Wanted: a carrier for the hose that runs over a robot's elbow, ten a year. It rests on four spacers of 14 mm diameter, each with an M8 screw through it, at x −8 and 86, y ±92, measured from the elbow's datum with y along the forearm.

Three hose holders stand on top. Each has a foot of 100 mm in x by 32 mm in y and two M5 screws 86 mm apart in x, which reach 5 mm below the foot. Their centres are at (12, −140), (12, 120) and (132, 120); the last is a spare place. The hose's axis lies 52 mm above the feet, and it can pull with 150 N in any direction. The carrier moves with the arm, so it should be light.

All holders stand at one height, so a flat plate serves, without bends or welds. I cut it from 6061-T6, which keeps weight off the elbow.

The M5 screws decide the thickness. They reach 5 mm below the holders' feet, and a 6 mm plate takes that length as thread without letting them stick out underneath. Tapping the plate saves six nuts that would be hard to hold between plate and housing.

The hose's pull asks little of it. At worst 150 N acts 73 mm from the nearer row of spacer holes, which is 11 N m, and across that row, 212 mm of metal, that makes about 9 MPa.

The outline, 230 x 302 mm, follows from the holders: it stands 4 to 6 mm past their feet on the outer sides. Corners are rounded to 6 mm so that they do not catch a hose. The four holes over the spacers are 9 mm, which lets the plate settle before it is tightened.

The model, in build123d:

```python
"""Dress plate."""

from build123d import *

CLEAR = {3: 3.4, 4: 4.5, 5: 5.5, 6: 6.6, 8: 9, 10: 11, 12: 13.5, 16: 17.5, 20: 22}
RAIL_Y = (-92, 92)
POST_X = (-8, 86)
HOLDER_PITCH = 86
BRACKET_T = 6
SHELF_HOLDERS, DRESS_PLATE = [(12, -140), (12, 120), (132, 120)], (-44, 186, -162, 140)
DOWN = (Align.CENTER, Align.CENTER, Align.MAX)
FLIP = Rot(180, 0, 0)
CUT = Mode.SUBTRACT


def spots(points, z=0, on=Location(), flip=False):
    """Places at (x, y) points of a frame; flip turns them over."""
    return [on * Pos(x, y, z) * (FLIP if flip else Location()) for x, y in points]


def pair(dx, dy, x=0, y=0):
    return [(x + s * dx / 2, y + s * dy / 2) for s in (1, -1)]


def outline(points, on=Location()):
    """A face through (x, y) or (x, y, corner radius)."""
    face = Face(Wire.make_polygon([p[:2] for p in points]))
    for p in points:
        if len(p) > 2 and p[2]:
            face = face.fillet_2d(p[2], [face.vertices().sort_by_distance((p[0], p[1], 0))[0]])
    return on * (face if face.normal_at().Z > 0 else -face)


def oblong(x0, x1, y0, y1, r=0, on=Location()):
    return outline([(x0, y0, r), (x1, y0, r), (x1, y1, r), (x0, y1, r)], on)


def drill(places, d, depth):
    with Locations(*places):
        Cylinder(d / 2, depth, align=DOWN, mode=CUT)


POSTS = [(x, y) for x in POST_X for y in RAIL_Y]


def holder_screws(x, y):
    return pair(HOLDER_PITCH, 0, x, y)


with BuildPart() as plate:
    extrude(oblong(*DRESS_PLATE, 6), BRACKET_T)
    drill(spots(POSTS, BRACKET_T), CLEAR[8], BRACKET_T)
    drill(spots([p for at in SHELF_HOLDERS for p in holder_screws(*at)], BRACKET_T), 5, BRACKET_T)

result = plate.part
```
